On a bolted bench frame, two M12 bolts pass right through a square tube and clamp another frame member to its far side. Please design the piece that goes under the bolt heads, so that tightening does not crush the tube.

The tube is 50 x 50 with a 2.5 wall and outside corners of radius 5. The bolts sit on the centreline of its face, 65 either side of the joint's middle. Their washers are 24 across, and the nuts are tightened to 25 Nm. At one of the two joints a deck lies on top of the tube, so nothing may stand above the tube's 50 mm face. Other hardware begins 180 from the joint's middle. The bench lives indoors and is wiped down with disinfectant. Each has two such joints, which makes 1,600 pieces a year.

25 Nm on an M12 bolt clamps with roughly 25 / (0.2 x 0.012) = 10 kN. Under a 24 mm washer that force lands in the middle of a thin wall and dishes it. The piece has to carry it out to the tube's side walls.

A flat mild steel plate 4 thick does so. At 48 wide it reaches over both side walls yet, when centred, stays 1 inside each edge of the 50 mm face, clear of the deck. At 165 long it gives each washer full support, with 5.5 to spare at the ends. One plate for both bolts cannot turn while they are tightened.

The holes are 13.5, so the bolts still find their way through tube and plate. With holes of 13.5 in the tube too, the plate can shift 0.75 + 0.75 = 1.5, which could stand it 0.5 above the tube. At the deck joint, hold its upper edge below the tube's top while the nuts are tightened. Corners are rounded to 5. It is laser cut, tumbled to take off the burr and powder coated; a plain outline needs no tool.

The model, in FreeCAD:

```python
"""Flange plate."""

import FreeCAD as App
import Part
from FreeCAD import Vector

PLATE = 4
M12_HOLE = 13.5
VENT = 20
FLANGE_LENGTH, FLANGE_BOLTS, BACKING_WIDTH = 165, 130, 48
length = FLANGE_LENGTH
width = BACKING_WIDTH
spacing = FLANGE_BOLTS
thickness = PLATE
corner = 5
vent = False

plate = Part.makeBox(length, width, thickness, Vector(-length / 2, -width / 2, 0))
upright = [e for e in plate.Edges if e.BoundBox.ZLength > thickness / 2]
plate = plate.makeFillet(corner, upright)

for x in (-spacing / 2, spacing / 2):
    plate = plate.cut(Part.makeCylinder(M12_HOLE / 2, thickness, Vector(x, 0, 0)))
if vent:
    plate = plate.cut(Part.makeCylinder(VENT / 2, thickness))

result = plate
Part.show(result)
```
